- Covers the knuckles of a left-hand therapy glove and joins the hand's back to four finger backs.
- Datum: x toward the thumb, y toward the fingertips, y = 0 on the seam with the hand's back. The seam is straight from x = −52 to 54.5 mm, then falls 12° toward the little-finger side.
- Finger backs start at: index (30, 12.5), turned 4° toward the thumb; middle (−1.2, 25), 1.5°; ring (−29.2, 14.5), −1°; little (−52, 13), −4°.
- Finger backs are 26 mm wide, the little one 20 mm. The middle one starts about 35 mm wide, with webs to its neighbours.
- A rigid holder, 13.5 mm long underneath, straddles each of these joints. A fifth, the middle finger's rear one, is sewn on at (−1.4, 1.5) and straddles the seam with the hand's back.
- Drapes 9° down at the little finger and 38° at the thumb.
- Each finger's drive pulls along it with up to 18 N; the length must hold.
- Worn on skin; 50,000 a year.

The panel has to follow a hand, yet keep its length under 18 N a finger. Neoprene 2 mm thick does both if its facing is woven, with the warp along the fingers: the foam drapes and the facing carries the pull. The usual knitted facing stretches, and would not hold the length. A steel-rule die cuts the outline in one stroke, and the 9° and 38° bends come from wearing it, so nothing is formed.

The blank is about 117 × 27 mm. Its rear edge repeats the hand panel's seam, including the fall toward the little finger, so the two butt flat under a zigzag stitch. The front edge runs through the four starting points, square to each finger, which puts every butt under the middle of its holder. A tongue about 34 mm wide reaches some 11 mm farther forward for the middle finger. Its sides follow the inner edges of the index and ring backs, so no cloth overlaps there. On the thumb side the panel runs 25 mm out from the index finger's line, to cover the side of the knuckle.

CAD program (build123d, mm):

```python
"""Knuckle panel, as worn. The seam with the hand's back, y = 0 in the brief, lies at y = 98 here; x is the same."""

import math
from build123d import *

CLOTH = 2
SEAM_Y = 98
FINGER_W = 26
LITTLE_W = 20
LITTLE_FOLD = (-42, 112, 190, 9, 12)
THUMB_FOLD = (44, 96, -8, 38, 12)
KNUCKLES = {"index": (30, 110.5, 4, (6.5, 9.5)), "middle": (-1.2, 123, 1.5, (0.5, 0.5)), "ring": (-29.2, 112.5, -1, (-5, -9)), "little": (-52, 111, -4, (-8, -13))}


def outline(corners):
    """A sketch through corners (x, y), or (x, y, radius)."""
    with BuildSketch() as sketch:
        points = [c[:2] for c in corners]
        turn = sum(a[0] * b[1] - a[1] * b[0] for a, b in zip(points, points[1:] + points[:1]))
        Polygon(*points[:: 1 if turn > 0 else -1], align=None)
        for x, y, radius in (c for c in corners if len(c) == 3):
            fillet(sketch.vertices().sort_by_distance((x, y, 0))[0], radius)
    return sketch.sketch


def allowance(angle, radius, thickness=CLOTH):
    return math.radians(angle) * (radius + thickness / 2)


def fold_frame(fold):
    return Pos(*fold[:2]) * Rot(0, 0, fold[2])


def fold_move(fold, thickness=CLOTH, share=1):
    """Carries the flat that lies so far through a fold to its folded place."""
    half, outer = allowance(*fold[3:], thickness) / 2, fold[4] + thickness
    return fold_frame(fold) * Pos(-half, 0, -outer) * Rot(0, fold[3] * share, 0) * Pos(half * (1 - 2 * share), 0, outer) * fold_frame(fold).inverse()


def rolled(corners, fold, thickness):
    """The curved part of a pattern, within one fold."""
    frame, width = fold_frame(fold), allowance(*fold[3:], thickness)
    points = [(frame.inverse() * Pos(*c[:2])).position for c in corners]
    steps, sections, spans = 2 + int(fold[3] // 12), [], set()
    for k in range(steps + 1):
        x = width * (k / steps - 0.5)
        ys = [a.Y + (b.Y - a.Y) * (x - a.X) / (b.X - a.X) for a, b in zip(points, points[1:] + points[:1]) if (a.X < x) != (b.X < x)]
        spans.add((round(min(ys), 4), round(max(ys), 4)))
        edge = Wire.make_polygon([(x, min(ys), 0), (x, max(ys), 0), (x, max(ys), -thickness), (x, min(ys), -thickness)])
        sections.append(fold_move(fold, thickness, k / steps) * frame * edge)
    if len(spans) > 1:
        return Solid.make_loft(sections)
    return Solid.revolve(Face(sections[0]), fold[3], Axis((-width / 2, 0, -fold[4] - thickness), (0, 1, 0)).located(frame))


def folded(corners, *wings, thickness=CLOTH):
    """A die-cut pattern, its outer face on z = 0; each wing is a row of folds, from the base outward, that turn down."""
    base, parts = Solid.extrude(outline(corners).face(), (0, 0, -thickness)), []
    border = lambda fold, side: Plane(fold_frame(fold) * Pos(side * allowance(*fold[3:], thickness) / 2, 0) * Rot(0, 90, 0))
    for wing in wings:
        rest, move = base, Location()
        base = base.split(border(wing[0], -1), Keep.BOTTOM)
        for fold, after in zip(wing, [*wing[1:], None]):
            parts.append(move * rolled(corners, fold, thickness))
            rest, move = rest.split(border(fold, 1), Keep.TOP), move * fold_move(fold, thickness)
            parts.append(move * (rest.split(border(after, -1), Keep.BOTTOM) if after else rest))
    with BuildPart() as cloth:
        add(base.fuse(*parts, tol=1e-4) if parts else base)
    return cloth.part


def on_flat(x, y, heading):
    return Pos(x, y) * Rot(0, 0, -heading)


def point(frame, x=0, y=0, z=0):
    return (frame * Pos(x, y, z)).position


def knuckle_panel_pattern():
    edge = lambda digit, x, y=0: tuple(point(on_flat(*KNUCKLES[digit][:3]), x, y))[:2]
    web = KNUCKLES["middle"][1]
    half = FINGER_W / 2
    corners = [(-52, SEAM_Y), (54.5, SEAM_Y), edge("index", half + 12), edge("index", -half), edge("index", -half, web - KNUCKLES["index"][1] - 1.4), edge("ring", half, web - KNUCKLES["ring"][1] + 0.2), edge("ring", half), edge("ring", 2.5 - half), edge("little", LITTLE_W / 2 - 3), edge("little", -LITTLE_W / 2), (-61, SEAM_Y - 1.9)]
    return corners, [LITTLE_FOLD], [THUMB_FOLD]


result = folded(*knuckle_panel_pattern())
```
